Magnetic core of a twelve-slot, ten-pole motor, 25 mm long. The coils are to be wound before the core is closed to a ring.

Measured from the motor's axis:
- The rotor is 32.2 mm across and needs a 0.4 mm gap.
- The aluminium housing has a 55 mm bore and is shrunk on, up to 0.09 mm tight. It presses the ring together.
- Each coil has 19 turns of 0.98 mm wire over 0.125 mm film, and lies between radii of 17.4 and 24.5 mm.
- About 0.16 mWb of magnet flux enters each tooth. The field alternates at 250 Hz.
- A plastic insulator on each end locates by a 0.94 mm peg at radius 25.2 mm.

At 3,000 motors a year with 600 pieces each, that makes 1.8 million.

Each sheet is one tooth with a twelfth of the yoke, so that both its slots lie open for the winder. At 250 Hz ordinary 0.5 mm electrical steel will do. The strip comes with bonding varnish, and a compound die cuts outline and peg hole in one stroke.

The tooth is 4.4 mm wide: 0.16 mWb over 4.4 x 25 mm is 1.45 T, which leaves room for the coil's own field. The yoke carries half the flux. It is 2.1 mm deep beside the joints, which makes 1.5 T, and 2.9 mm behind the tooth, where it can spare the peg's hole. At the joint itself the rounded corners leave only 1.55 mm touching. Half the flux through that would make 2.1 T, which saturates the steel, so some of it crosses the notches at the corners instead. They are at most 0.6 mm wide, so the narrow place is short and costs little.

Neighbours meet on a radial face with a kink 0.3 mm high, a tongue on one side and a groove on the other. It lines the teeth up while the housing holds them as an arch. The back lies on 55.09 mm for the shrink fit, the tip on a 33 mm bore, and the slot's mouth is 2.4 mm. Corners are rounded by 0.3 mm for the die.

The model, in build123d:

```python
"""Stator lamination."""

import functools
import math
from build123d import *

HOUSING_BORE = 55  # takes the stator
SLOTS = 12
STATOR_D = HOUSING_BORE
SHRINK_FIT = 0.09  # 0.04 of it is left at 100 C
STATOR_BORE = 33
SHEET_T = 0.5
TOOTH_W = 4.4
SLOT_TOP = 17.25  # measured along a tooth
SLOT_BOTTOM = 24.6
SLOT_MOUTH = 2.4
TOOTH_CORNER_R = 0.3
YOKE_TONGUE = (26.5, 1.2, 0.35)  # locates a tooth in its neighbour's groove: radius, width, height
PEG_AT = 25.2  # locates an insulator; in the yoke, where the flux has divided, the hole costs under 1% of the torque
PEG_D = 1


def slope(degrees):
    return math.tan(math.radians(degrees))


def turned(point, degrees):
    return tuple(Vector(point).rotate(Axis.Z, degrees))[:2]


HALF_SLOT = 180 / SLOTS
STACK_R = (STATOR_D + SHRINK_FIT) / 2


def beside_middle(x, gap):
    """The point at x along a tooth that lies this far short of the slot's middle."""
    return x, x * slope(HALF_SLOT) - gap / math.cos(math.radians(HALF_SLOT))


def tooth_side(side):
    """One side of a tooth that lies along X, from the bore to the back. The same kink is a tongue on one side and a groove on the other."""
    tip = turned((math.sqrt(STATOR_BORE**2 - SLOT_MOUTH**2) / 2, -SLOT_MOUTH / 2), HALF_SLOT)
    slot = [tip, beside_middle(SLOT_TOP, SLOT_MOUTH / 2), (SLOT_TOP, TOOTH_W / 2), (SLOT_BOTTOM, TOOTH_W / 2), beside_middle(SLOT_BOTTOM, 0)]
    r, width, height = YOKE_TONGUE
    joint = [(r - width / 2, 0), (r, height), (r + width / 2, 0), (STACK_R, 0)]
    return [(x, side * y) for x, y in slot] + [turned(point, side * HALF_SLOT) for point in joint]


@functools.cache
def make_stator_lamination():
    """One tooth with its share of the yoke. A stack of them is wound while both its slots lie open."""
    lower, upper = tooth_side(-1), tooth_side(1)
    with BuildPart() as lamination:
        with BuildSketch() as tooth:
            with BuildLine():
                Polyline(lower)
                ThreePointArc(lower[-1], (STACK_R, 0), upper[-1])
                Polyline(upper[::-1])
                ThreePointArc(upper[0], (STATOR_BORE / 2, 0), lower[0])
            make_face()
            fillet(tooth.vertices(), TOOTH_CORNER_R)
            with Locations((PEG_AT, 0)):
                Circle(PEG_D / 2, mode=Mode.SUBTRACT)
        extrude(amount=SHEET_T)
    return lamination.part


result = make_stator_lamination()
```
